This is the sun gear for a bicycle hub's highest step-up, about 1.6; it shares the planets' 14-tooth step with a 78-tooth ring gear, module 0.7, at 22.2 mm centres. From the hub unit's foot, that step spans 20.5 to 26.6 mm, with a larger step above. Below, the carrier offers a 25 mm bore from 12.2 to 14.8 mm and a flat face at 14.8, and the room round the sun is 36 mm across. A second sun must turn freely in this one: its 23.94 mm hub reaches down to 21.0 mm and its toothed part starts at 26.2. An axle pawl, 5 mm long and centred at 17.5 mm, holds the gear against 38 N m anticlockwise, seen from above; it folds within 16.5 mm across, reaches a 19 mm circle when raised, and is passed over from above. 200,000 a year, in grease.

On a shared step the ratio is 1 + z/78, so 48 teeth give 1.615. The tips are 35.3 mm across, inside the 36 mm room. The teeth end at 26.1 mm, half a millimetre short of the larger planet step.

A 24.94 mm spigot centres the gear in the carrier, and a 28 mm hub rests on the face at 14.8. The hub is smaller than the tooth roots, which lets the hob run out. From above, a 24 mm counterbore down to 20.7 mm takes the second sun's hub. It is 0.3 mm deeper than that hub, so the broad faces at 26 mm do the bearing.

The pawl presses with 38 / 0.009 = 4.2 kN, some 850 MPa on a 5 by 1 mm flank. That calls for case-hardened 16MnCr5. The 17 mm bore has 12 broached notches, and its mouth flares to 19.4 mm to fold the raised pawl.

CAD program (CadQuery, mm):

```python
"""Large sun."""

import math
import cadquery as cq

sun_48 = 48, 0.27, 0.95  # teeth, shift, addendum
module, pressure_angle, backlash = 0.7, 20, 0.07  # the backlash comes off each gear
play, end_play, edge, corner_r = 0.06, 0.1, 0.3, 0.5
joint_z = 14.8
lower_roof_z = 12.2
lower_seat_d = 25
upper_seat_z = 40
sun_42_z = 26.2
sun_48_z = 20.2
sun_42_hub_d, sun_42_hub_z, sun_48_hub_d = 24, 21, 28
ratchet_teeth, ratchet_d, ratchet_root_d, ratchet_land, ratchet_slope = 12, 17, 19.2, 10, 12
mouth_d, mouth_angle = 19.4, 30  # each bore's lower mouth presses the axle's pawls down as the unit slides on
mouth_l = (mouth_d - ratchet_d) / 2 / math.tan(math.radians(mouth_angle))


def polar(r, angle):
    return r * math.cos(math.radians(angle)), r * math.sin(math.radians(angle))


def tip_d(teeth, shift, addendum):
    return module * (teeth + 2 * shift + 2 * addendum)


def gear_face(z, teeth, shift, addendum, depth=0.9):
    """Involute teeth, one on +x, whose fully round roots are tangent to the flanks."""
    alpha, tip = math.radians(pressure_angle), tip_d(teeth, shift, addendum) / 2
    base = module * teeth / 2 * math.cos(alpha)
    foot = max(module * (teeth / 2 + shift - depth), base + 0.02)
    half = (math.pi / 2 + 2 * shift * math.tan(alpha) - backlash / module) / teeth + math.tan(alpha) - alpha
    first, last = (math.tan(math.acos(base / r)) for r in (foot, tip))
    rolls = [first + (last - first) * k / 6 for k in range(7)]
    flank = [(base * math.hypot(1, roll), math.degrees(half - roll + math.atan(roll))) for roll in rolls]
    pitch = 360 / teeth

    face = cq.Workplane("XY", origin=(0, 0, z))
    for k in range(teeth):
        middle = k * pitch
        rising = [polar(r, middle - angle) for r, angle in flank]
        falling = [polar(r, middle + angle) for r, angle in reversed(flank)]
        face = (
            face.spline(rising)
            .threePointArc(polar(tip, middle), falling[0])
            .spline(falling)
            .tangentArcPoint(polar(foot, middle + pitch - flank[0][1]), relative=False)
        )
    return face.close()


def ratchet_notch():
    """One notch of a sun's bore. Its steep flank meets the axle's pawl when the sun tries to run forward, which is anticlockwise from above."""
    return [polar(ratchet_d / 2 - 0.2, 0), polar(ratchet_root_d / 2, 0), polar(ratchet_root_d / 2, ratchet_land), polar(ratchet_d / 2 - 0.2, ratchet_land + ratchet_slope)]


d, z, shoulder = lower_seat_d - play, lower_roof_z + end_play, joint_z + end_play
floor, top = sun_42_hub_z - 3 * end_play, sun_42_z - end_play

hub = (
    cq.Workplane("XZ")
    .moveTo(0, z)
    .lineTo(d / 2 - edge, z)
    .lineTo(d / 2, z + edge)
    .lineTo(d / 2, shoulder - corner_r)
    .tangentArcPoint((corner_r, corner_r))
    .lineTo(sun_48_hub_d / 2, shoulder)
    .lineTo(sun_48_hub_d / 2, sun_48_z - corner_r)
    .tangentArcPoint((corner_r, corner_r))
    .lineTo(sun_48_hub_d / 2 + 1, sun_48_z)
    .lineTo(0, sun_48_z + 1)
    .close()
    .revolve()
)

bore = cq.Workplane("XY").circle(ratchet_d / 2).extrude(upper_seat_z)
notch = cq.Workplane("XY").polyline(ratchet_notch()).close().extrude(upper_seat_z)
for k in range(ratchet_teeth):
    bore = bore.union(notch.rotate((0, 0, 0), (0, 0, 1), 360 / ratchet_teeth * k))

mouth = (
    cq.Workplane("XZ")
    .polyline([(0, z), (mouth_d / 2, z), (ratchet_d / 2, z + mouth_l), (0, z + mouth_l)])
    .close()
    .revolve()
)

recess = (
    cq.Workplane("XZ")
    .moveTo(0, floor)
    .lineTo(sun_42_hub_d / 2 - corner_r, floor)
    .tangentArcPoint((corner_r, corner_r))
    .lineTo(sun_42_hub_d / 2, top - corner_r)
    .lineTo(sun_42_hub_d / 2 + corner_r, top)
    .lineTo(0, top)
    .close()
    .revolve()
)

result = (
    gear_face(sun_48_z, *sun_48)
    .extrude(top - sun_48_z)
    .union(hub)
    .cut(bore)
    .cut(mouth)
    .cut(recess)
)
```
